A mains coil sits inside earthed iron, and this part insulates it. Heights in mm start at the iron face under the coil.

- The wound bobbin is 26.2 across from 0.8 to 36.8. Its tube, 18.2 outside, runs from 0 to 37.6.
- The yoke round it has a bore of 28. The core's flange closes the top at 38.
- Two live pins, 0.8 across, stand at x = ±2, y = -11.1 and end at 53.8. Leads are soldered to their tips.
- The pins pass the core through a notch 9.6 wide, open at the rim, whose floor is 8.3 from the axis. A ring of 28.5 bore surrounds them there.
- A plastic terminal floor ends at 51, with a slot of 9.6 x 5.6 round the pins.
- No air path may lead from copper to iron.
- 240 V, flame-retardant, up to about 80 °C. 2,000 a year.

A separate cover would leave seams, and a seam is an air path. I therefore mould the jacket straight over the wound bobbin, in glass-filled nylon, PA6-GF30 V0.

The body is 27.8 across and 37.6 long. That leaves 0.1 to the yoke all round and 0.4 of end play under the core. The wall is 0.8 outside the coil and over both cheeks, and it closes inward onto the bobbin's tube. The outer edges have R1.2.

A tower encloses the two pins where they pass the core. At its root it is 9 x 5, which leaves 0.3 to the core's notch. It tapers by 1° per side and ends level with the terminal floor at 51, so 2.8 of each pin stays free for soldering. Plastic covers each pin by 1.8, the coil's outer tail by 0.5. Two slides form the outside, and the shot enters at the tower's free end.

The model, in CadQuery:

```python
"""Coil jacket. Moulded over the winding and round both cheeks, so that no air path leads from the copper to the earthed iron."""

from math import hypot, radians, tan
import cadquery as cq

STROKE = 3
END_Z = 93
ARMATURE_Z = 28.5
STRIKER_T = 3
BUFFER_T = 1.5
BUFFER_SEAT = 1
END_PLAY = 0.4
FLUX_T = 10
YOKE_L = 38
BOBBIN_TUBE_D, CHEEK_T, COIL_D, JACKET_T = 18.2, 1, 26.2, 0.8
BOBBIN_DRAFT = 1
PIN_D, PIN_L, PIN_PITCH, PIN_Y, PIN_BOSS_D, PIN_BOSS_L = 0.8, 17, 4, -11.1, 2.6, 3
TAIL_D = 0.4
TAIL_SLOT = 1
TOWER_W = 5
FLOOR_T = 3
EDGE, ROOT_R, PLAY = 0.3, 0.5, 0.1


def lean(length, angle):
    return length * tan(radians(angle))


BOBBIN_L = YOKE_L - END_PLAY
JACKET_D = COIL_D + 2 * JACKET_T
CHEEK_TOP = BOBBIN_L - JACKET_T
COIL_TOP = CHEEK_TOP - CHEEK_T
TAIL_SLOT_Y = -BOBBIN_TUBE_D / 2 - EDGE
PINS = [(x * PIN_PITCH / 2, PIN_Y) for x in (-1, 1)]
BUFFER_Z = ARMATURE_Z + STRIKER_T + STROKE
SHOULDER_Z = BUFFER_Z + BUFFER_T - BUFFER_SEAT
YOKE_Z = SHOULDER_Z + FLUX_T
FLOOR_Z = END_Z + FLOOR_T


def half_section(*points):
    """A solid from (radius, z) corners, revolved about Z."""
    return cq.Workplane("XZ").polyline(points).close().revolve(360, (0, 0), (0, 1))


def pin_discs(d, z, length, draft=0):
    """Round bosses along Z at the pins, d across at z; with draft they narrow upward."""
    discs = cq.Workplane("XY", origin=(0, 0, z)).pushPoints(PINS).circle(d / 2)
    return discs.extrude(length, taper=draft) if draft else discs.extrude(length)


def make_bobbin():
    """The bobbin and its winding, as one solid body."""
    body = half_section(
        (0, 0),
        (BOBBIN_TUBE_D / 2 - PLAY, 0),
        (BOBBIN_TUBE_D / 2, JACKET_T),
        (COIL_D / 2, JACKET_T),
        (COIL_D / 2, CHEEK_TOP),
        (BOBBIN_TUBE_D / 2, CHEEK_TOP),
        (BOBBIN_TUBE_D / 2 - PLAY, BOBBIN_L),
        (0, BOBBIN_L),
    )
    body = body.edges(cq.selectors.RadiusNthSelector(-1)).fillet(JACKET_T / 2)  # the jacket's inside corner

    # start and finish leave by this slot without crossing the layers
    above_coil = half_section(
        (BOBBIN_TUBE_D / 2, COIL_TOP),
        (JACKET_D / 2, COIL_TOP + lean((JACKET_D - BOBBIN_TUBE_D) / 2, BOBBIN_DRAFT)),
        (JACKET_D / 2, BOBBIN_L),
        (BOBBIN_TUBE_D / 2, BOBBIN_L),
    )
    slot = (
        cq.Workplane("XY", origin=(0, TAIL_SLOT_Y - COIL_D, COIL_TOP))
        .box(TAIL_SLOT, COIL_D, 2 * CHEEK_T, centered=(True, False, False))
        .intersect(above_coil)
    )
    return body.cut(slot)


def make_tail(y, pin):
    """A skeined tail, from the winding up through the slot and across to its pin."""
    dx, dy = pin[0], pin[1] - y
    top = CHEEK_TOP + PIN_BOSS_L + PIN_D
    path = (
        cq.Workplane(cq.Plane((0, y, 0), (dx, dy, 0), (dy, -dx, 0)))
        .moveTo(0, COIL_TOP - EDGE)
        .lineTo(0, top - ROOT_R)
        .tangentArcPoint((ROOT_R, top), relative=False)
        .lineTo(hypot(dx, dy), top)
    )
    return cq.Workplane("XY", origin=(0, y, COIL_TOP - EDGE)).circle(TAIL_D / 2).sweep(path)


def jacket_outside():
    """Its tower insulates the pins where they pass the core."""
    tower = (
        cq.Workplane("XY", origin=(0, PIN_Y, COIL_TOP))
        .slot2D(PIN_PITCH + TOWER_W, TOWER_W)
        .extrude(FLOOR_Z - YOKE_Z - COIL_TOP, taper=BOBBIN_DRAFT)
    )
    return (
        cq.Workplane("XY")
        .circle(JACKET_D / 2)
        .extrude(BOBBIN_L)
        .edges("%CIRCLE")
        .fillet(1.5 * JACKET_T)
        .union(tower)
    )


result = (
    jacket_outside()
    .cut(make_bobbin())
    .cut(pin_discs(PIN_BOSS_D, CHEEK_TOP, PIN_BOSS_L, BOBBIN_DRAFT))
    .cut(pin_discs(2 * PIN_D, CHEEK_TOP + PIN_BOSS_L, 2 * PIN_D))
    .cut(pin_discs(PIN_D, CHEEK_TOP, PIN_L))
)
for y, pin in zip((TAIL_SLOT_Y - EDGE, EDGE - COIL_D / 2), PINS):
    result = result.cut(make_tail(y, pin))
```
